Our robot's white plastic tower has a hollow on each side, and house style wants its back mirror-bright. Design that lining, 300 a year.

The hollow's back is part of a nearly upright cylinder of radius 120. From the datum, the middle of the back, it reaches 186 up and 183 down. At 39° round from the middle it is 82 wide to each side near the top, and more below. Its root edges are rounded by 6 and its corners by about 26.

Four M3 inserts sit in the back, 34° either side of the middle, 97 above and 113 below the datum. The plastic is a large hollow moulding, so expect their positions to vary by a few tenths. The surface meets peroxide fog and is wiped daily. There is no load beyond a hand.

Mirror-finished 304 sheet needs no coating that wiping could wear off, and it stands the fog. I use 0.8 mm. It is cut by laser under its protective film and rolled once to an outside radius of 120, so it lies on the back. Left as the laser cuts them, its outer edges could cut the hand that wipes the mirror daily. So all edges are deburred, and the front one is broken by 0.2 mm all round, before rolling. The model draws the edges square and calls for this in a note.

It spans 39° to each side, a chord of 151 mm, and is 354 high. That leaves 6 mm at the bottom, 9 at the top and over 6 at the sides, so its edges stay off the 6 mm root radii and the sheet cannot ride up on them. Corners of 26 follow the hollow's own.

Four 4 mm holes give each M3 screw half a millimetre all round for the moulding's variation, and a button head still covers the hole. The screws sit 5° in from the side edges and hold them down.

The model, in CadQuery:

```python
"""Liner. Mirror sheet, rolled to the back of the recess."""

import math
import cadquery as cq

RECESS_R = 120
LINER_T = 0.8  # before rolling, all edges are deburred and the front one is broken by 0.2 all round
LINER_AZ = 39
LINER_H = 354
LINER_CORNER = 26
LINER_SCREW_AZ, LINER_SCREW_V = 34, (-113, 97)
LINER_SCREWS = [
    cq.Location((0, v, RECESS_R), (0, 1, 0), a) * cq.Location((0, 0, -RECESS_R))
    for a in (-LINER_SCREW_AZ, LINER_SCREW_AZ)
    for v in LINER_SCREW_V
]

s, c = math.sin(math.radians(LINER_AZ)), math.cos(math.radians(LINER_AZ))
front_r = RECESS_R - LINER_T

liner = (
    cq.Workplane("XZ")
    .moveTo(-RECESS_R * s, RECESS_R - RECESS_R * c)
    .threePointArc((0, 0), (RECESS_R * s, RECESS_R - RECESS_R * c))
    .lineTo(front_r * s, RECESS_R - front_r * c)
    .threePointArc((0, LINER_T), (-front_r * s, RECESS_R - front_r * c))
    .close()
    .extrude(LINER_H / 2, both=True)
)

for i in (-1, 1):
    for j in (-1, 1):
        corner = cq.Plane(
            cq.Location(
                (0, j * (LINER_H / 2 - LINER_CORNER), RECESS_R),
                (0, 1, 0),
                -i * (LINER_AZ - math.degrees(LINER_CORNER / RECESS_R)),
            )
            * cq.Location((0, 0, -RECESS_R))
        )
        rounding = cq.Workplane(corner).circle(LINER_CORNER - 0.1).extrude(10, both=True)
        waste = (
            cq.Workplane(corner)
            .center(i * 15, j * 15)
            .rect(30, 30)
            .extrude(10, both=True)
            .cut(rounding)
        )
        liner = liner.cut(waste)

for screw in LINER_SCREWS:
    liner = liner.cut(cq.Workplane(cq.Plane(screw)).circle(2).extrude(2, both=True))

result = liner
```
